A camshaft drives a fuel pump's plunger, and this part stands between them so that the cam's side force stays off the plunger.

Datum: the plunger's end face, positive toward the cam.
- Guide: 21.03 mm bore in the cylinder head, lubricated with engine oil.
- Cam surface: at 2. Three lobes, near-sine, 5 mm lift; the contact wanders up to 7.5 mm from the axis.
- Plunger end: flat, 8.6 mm diameter, on a 9.6 mm cap.
- Spring and retainer: 17 mm diameter, from -1 back toward the pump.
- Pump: at full lift its nearest face round the spring is at -21.
- Load: 890 N at full lift, and about 850 N where the contact is furthest out.
- Oil and air must pass between the cam side and the spring side.
- 10⁹ strokes; moving mass counts.
- 300,000 a year.

A cup gives a long guide for little mass: it is 21 mm in diameter and 20 mm long, and reaches back round the spring. The 18 mm bore leaves 0.5 mm beside the spring and a 1.5 mm wall. At full lift the rim stays 3 mm from the pump.

The cam face is flat to 19 mm diameter, so the contact at 7.5 mm radius stays 2 mm inside its edge. There the 2 mm floor bends over the plunger's end: 850 N × 3.2 mm on a section 17 mm wide after one oil hole makes about 240 MPa even without help from the wall.

Four 2 mm holes at 7.8 mm radius pass oil and air, outside the plunger's cap.

16MnCr5 is cold-headed to a cup and drilled. It is then case-hardened 0.35 mm deep to 60 HRC, which leaves a tough core, and ground. The cam face gets 10 µm of hard chrome against wear.

The model, in OpenSCAD:

```openscad
// Follower. The cam face is at z = 0 and z points toward the pump; the plunger's end face, the brief's datum, is at z = 2.

$fn = 96;

FOLLOWER_D = 21;
FOLLOWER_L = 20;
OIL_HOLE_D = 2;
OIL_HOLE_R = 7.8;
OIL_HOLES = 4;
FOLLOWER_BORE = 18;
FOLLOWER_FLOOR = 2;

CAM_CHAMFER = 1;
RIM_CHAMFER = 0.5;
FLOOR_FILLET = 0.6;

eps = 0.01;

module cup() {
    r = FOLLOWER_D / 2;
    bore_r = FOLLOWER_BORE / 2;

    rotate_extrude()
        polygon(concat(
            [
                [0, 0],
                [r - CAM_CHAMFER, 0],
                [r, CAM_CHAMFER],
                [r, FOLLOWER_L - RIM_CHAMFER],
                [r - RIM_CHAMFER, FOLLOWER_L],
                [bore_r, FOLLOWER_L]
            ],
            [for (i = [0 : 24])
                let (a = -90 * i / 24)
                [bore_r - FLOOR_FILLET + FLOOR_FILLET * cos(a),
                 FOLLOWER_FLOOR + FLOOR_FILLET + FLOOR_FILLET * sin(a)]],
            [[0, FOLLOWER_FLOOR]]
        ));
}

module oil_holes() {
    for (i = [0 : OIL_HOLES - 1])
        rotate([0, 0, i * 360 / OIL_HOLES])
            translate([OIL_HOLE_R, 0, -eps])
                cylinder(d = OIL_HOLE_D, h = FOLLOWER_L + 2 * eps);
}

difference() {
    cup();
    oil_holes();
}
```
